The vertical spindle of a laboratory carousel, one per instrument and 300 a year, runs in two ball bearings of 15 x 32 x 9 mm that this housing holds on a plate. Measured up from the plate's underside, the plate is 8 mm thick with a 38 mm hole and three M4 threads on R26, the spindle puts the lower bearing's underside at 2 mm and the upper one's top at 52 mm with a separate spacer between their outer rings, and a drip pan closes the space above 58 mm. A belt pulley and a spring of 20 mm outside diameter work against the lower inner ring from below, and the worst load is a stalled arm pressing down with 90 N at 96 mm from the axis.

The bearing centres are 41 mm apart, so the stalled arm loads each with 90 x 96/41 = 211 N. That is light for 6061, and the aim is a true common axis. Both bearing seats are therefore one 32 mm bore, turned through from the top.

At the foot a 2 mm lip with a 28 mm hole carries the lower outer ring and lets the spring reach the inner one. A groove 33.7 mm in diameter and 1.3 mm wide, starting at 52 mm, takes a standard circlip over the upper bearing.

The body is 42 mm across, which leaves a 5 mm wall, and 56 mm high, 2 mm under the pan. Below it a 37.96 mm spigot fills the plate's hole and centres the housing. A 62 mm flange, 6 mm thick, takes the three screws, whose heads just clear the body.

The part in FreeCAD (millimetres):

```python
"""Spindle housing."""

import math
import FreeCAD as App
import Part
from FreeCAD import Vector

CLEAR = {2.5: 2.9, 3: 3.4, 4: 4.5}


def polar(r, degrees):
    return r * math.cos(math.radians(degrees)), r * math.sin(math.radians(degrees))


def ring(r, count, start=0):
    return [polar(r, start + 360 * k / count) for k in range(count)]


PLATE_T = 8
SPINDLE_BEARING = (15, 20.4, 32, 9)  # 6002
TABLE_Z = 104
HOUSING_D, HOUSING_H, HOUSING_SPIGOT, HOUSING_FLANGE, HOUSING_FLANGE_T, HOUSING_LIP, HOUSING_SCREWS = 42, 56, 38, 62, 6, 2, ring(26, 3, 60)
SPINDLE_GAP = 32
SPINDLE_SHOULDER = TABLE_Z + HOUSING_LIP + 2 * SPINDLE_BEARING[3] + SPINDLE_GAP


def bore(part, top, places, d, depth, lead_in=0):
    for x, y in places:
        part = part.cut(Part.makeCylinder(d / 2, depth, Vector(x, y, top - depth)))
        if lead_in:
            part = part.cut(Part.makeCone(d / 2, d / 2 + lead_in, lead_in, Vector(x, y, top - lead_in)))
    return part


def rims(part, z, r):
    """The circular edge of radius r at height z."""
    return [e for e in part.Edges if isinstance(e.Curve, Part.Circle) and abs(e.Curve.Radius - r) < 1e-4 and abs(e.Curve.Center.z - z) < 1e-4]


HOUSING_GROOVE = SPINDLE_SHOULDER - TABLE_Z, 33.7, 1.3  # DIN 472 for 32: height, diameter, width

spigot, (z, d, w) = HOUSING_SPIGOT / 2 - 0.02, HOUSING_GROOVE
housing = Part.makeCylinder(spigot, PLATE_T).multiFuse([
    Part.makeCylinder(HOUSING_FLANGE / 2, HOUSING_FLANGE_T, Vector(0, 0, PLATE_T)),
    Part.makeCylinder(HOUSING_D / 2, HOUSING_H - PLATE_T, Vector(0, 0, PLATE_T)),
]).removeSplitter()
housing = housing.makeChamfer(0.6, rims(housing, 0, spigot) + rims(housing, HOUSING_H, HOUSING_D / 2))
housing = housing.cut(Part.makeCylinder(SPINDLE_BEARING[2] / 2 - 2, HOUSING_H + 2, Vector(0, 0, -1)))
housing = bore(housing, HOUSING_H, [(0, 0)], SPINDLE_BEARING[2], HOUSING_H - HOUSING_LIP, 0.6)
housing = bore(housing, z + w, [(0, 0)], d, w)
housing = bore(housing, PLATE_T + HOUSING_FLANGE_T, HOUSING_SCREWS, CLEAR[4], HOUSING_FLANGE_T)

result = housing.removeSplitter()
Part.show(result)
```
